This wheel takes the drive from a 9-tooth steel pinion and passes it to a soft steel stub on which it sits, in the greased gear train of a robot servo. The driving pinion is 6.6 mm away, has module 0.3, 20° and an outward shift of 0.5 module, has no backlash cut from its own teeth, and pushes with 15 N at stall; the ratio is 35 : 9. The stub is 1.0 mm long and has 10 teeth of module 0.3, shifted outward by 0.45 module, thinned by 0.02 mm for backlash and turned down to 3.3 mm, round a finished bore that must keep its size. Space is clear to a radius of 5.6 mm, from 0.3 mm beyond the stub's end to 1.3 mm short of it, but for the driving pinion and a fixed boss on the stub's axis, 3.2 mm across, whose face is 0.1 mm beyond the stub's end. Supply 10,000 a year.

With 15 N on a 1.0 mm face, the flanks bear √(15.9 N/mm × 115,000 MPa / (π × 0.37 mm)) = 1,260 MPa. That rules out brass, so the wheel is 16MnCr5, hobbed, case-hardened and ground flat.

It has 35 teeth, shifted inward by 0.5 module to match the pinion, and is 10.8 mm over its tips. All 0.04 mm of the mesh's backlash is cut from this wheel, because its teeth can spare it better than the pinion's.

The hole is broached to the stub's tooth form. It is 0.04 mm tight across each tooth and has 0.08 mm of room at tips and roots. The grip is therefore on the flanks, and pressing hardly squeezes the bore inside. A countersink on one face starts the press, and the hard splines bed into the soft stub.

CAD program (CadQuery, mm):

```python
"""Second wheel."""

from math import acos, cos, degrees, pi, radians, sin, tan
import cadquery as cq

LEAD_IN = 0.3


class Gear:
    def __init__(
        self,
        module,
        teeth,
        shift,
        low,  # heights of its two faces in the case
        high,
        addendum=1.0,  # in modules; a pinion's blank is turned smaller, for broad tips
        thinning=0.02,  # this gear's share of the backlash
    ):
        self.module, self.teeth, self.shift = module, teeth, shift
        self.low, self.high = low, high
        self.addendum, self.thinning = addendum, thinning

    @property
    def face(self):
        return self.high - self.low

    @property
    def outside(self):
        return self.module * (self.teeth + 2 * self.addendum + 2 * self.shift)

    @property
    def root(self):
        return self.module * (self.teeth - 2.5 + 2 * self.shift)


class Cluster:
    """A wheel pressed on the flanks of its pinion's turned-down teeth, free on a fixed pin."""

    def __init__(
        self,
        wheel,
        pinion,
        stub,  # diameter over the turned-down teeth
        pilot,  # the wheel's hole before broaching
    ):
        self.wheel, self.pinion = wheel, pinion
        self.stub, self.pilot = stub, pilot


PRESSURE_ANGLE = 20
FINE = 0.3
SHIFTS = (0.55, 0.5, 0.45, 0.4)
BACKLASH = 0.04  # of the second mesh, all cut from its wheel, which leaves the pinion's tips long and broad
SECOND = Cluster(Gear(FINE, 35, -SHIFTS[1], 20.0, 21.0, thinning=BACKLASH), Gear(FINE, 10, SHIFTS[2], 16.55, 20.0, addendum=0.85),
                 stub=3.3, pilot=2.5)
STUB_PRESS, STUB_ROOM = 0.04, 0.08  # tight across each stub tooth and free at its tip and root, so that the pinion's bore keeps its size


def polar(radius, angle):
    return (radius * cos(radians(angle)), radius * sin(radians(angle)))


def half_tooth(gear, radius):
    """Half the angle of an involute tooth at that radius."""
    alpha, pitch = radians(PRESSURE_ANGLE), gear.module * gear.teeth / 2
    here = acos(min(pitch * cos(alpha) / radius, 1))
    thick = gear.module * (pi / 2 + 2 * gear.shift * tan(alpha)) - gear.thinning
    return degrees(thick / (2 * pitch) + tan(alpha) - alpha - tan(here) + here)


def toothed(gear):
    """A spur gear's outline, with a tooth on +x."""
    root, tip, step = gear.root / 2, gear.outside / 2, 360 / gear.teeth
    foot = gear.module * gear.teeth / 2 * cos(radians(PRESSURE_ANGLE))
    middle = (foot + tip) / 2
    at_root, at_foot, at_middle, at_tip = (half_tooth(gear, r) for r in (root, foot, middle, tip))
    outline = cq.Workplane("XY").moveTo(*polar(root, -at_root))
    for k in range(gear.teeth):
        a = k * step
        outline = (
            outline.lineTo(*polar(foot, a - at_foot))
            .threePointArc(polar(middle, a - at_middle), polar(tip, a - at_tip))
            .threePointArc(polar(tip, a), polar(tip, a + at_tip))
            .threePointArc(polar(middle, a + at_middle), polar(foot, a + at_foot))
            .lineTo(*polar(root, a + at_root))
            .threePointArc(polar(root, a + step / 2), polar(root, a + step - at_root))
        )
    return outline.close()


def stub_spline(gear):
    """Corners of the hole in a wheel that takes its pinion's turned-down teeth."""
    teeth, low, high = gear.pinion.teeth, gear.pinion.root / 2 + STUB_ROOM, gear.stub / 2 + STUB_ROOM
    flank = [(r, half_tooth(gear.pinion, r) - degrees(STUB_PRESS / 2 / r)) for r in (low, (low + high) / 2, high)]
    return [polar(r, k * 360 / teeth + side * half) for k in range(teeth) for side in (-1, 1) for r, half in flank[::-side]]


gear = SECOND

blank = toothed(gear.wheel).extrude(gear.wheel.face)
spline = cq.Workplane("XY").polyline(stub_spline(gear)).close().extrude(gear.wheel.face)

result = (
    blank.cut(spline)
    .faces(">Z")
    .workplane(origin=(0, 0, gear.wheel.face))
    .cskHole(gear.pilot, gear.pilot + 2 * LEAD_IN, 90)
)
```
